A rope-hauled cart carries mill liners of up to 8100 kg along the top of a beam, and this is its platform. Take the datum at the platform's centre. Above it sits a powered turntable with a 640 mm round housing, held by twelve M16 screws on a 580 mm circle, the first at 15° from the direction of travel; the screws come from below. Beneath, two side plates 30 mm thick carry the wheels, with their outer faces at 510 mm to each side. Two haul ropes pull with up to 12 kN on M16 eye bolts at the rear: seen from behind, one points backward, 40 mm to the right, and the other hangs down, 60 mm to the left. The cart runs between boards 1060 mm apart and is 1400 mm long. Four are needed a year, for wet, gritty duty.

One flat plate can take the turntable, the side plates and the ropes, so I cut it from S355: 1400 × 1020 × 40. The width matches the side plates' outer faces and leaves 20 mm to the boards on each side.

The load isn't what sets the thickness. 79.5 kN comes down on the bolt circle, half of it to each side. The screws lie on average 187 mm from the middle line, so 308 mm inside the supports, which gives 12.2 kNm. Across the middle, with a 300 mm opening taken off, that is 42 MPa.

The rear eye bolt decides it. Its tapped hole runs 38 mm deep into the plate's end face, and at 40 mm thickness there are 12 mm of steel above and below its M16 thread. The second eye is tapped through from below, 30 mm from the rear edge.

The turntable's twelve holes are 18 mm, which gives its screws room on a profile-cut plate. The bed is welded to the side plates and painted.

The part in CadQuery (millimetres):

```python
"""Cart bed."""

import cadquery as cq

WORM_FIXED_R = 290
WORM_BOLTS = 12
CART = (1400, 1020, 40)
TAIL_ROPE_Y = 40
RETURN_ROPE_Y = -60
ROPE_EYE_INSET = 30


def make_cart_bed():
    tail_rope_bore = (
        cq.Workplane("YZ", origin=(CART[0] / 2, TAIL_ROPE_Y, 0))
        .circle(16 / 2)
        .extrude(-38)
    )
    return (
        cq.Workplane("XY")
        .box(*CART)
        .faces(">Z")
        .workplane(origin=(0, 0, 0))
        .hole(300)
        .polarArray(WORM_FIXED_R, 15, 360, WORM_BOLTS)
        .hole(18)
        .pushPoints([(CART[0] / 2 - ROPE_EYE_INSET, RETURN_ROPE_Y)])
        .hole(16)
        .cut(tail_rope_bore)
    )


result = make_cart_bed()
```
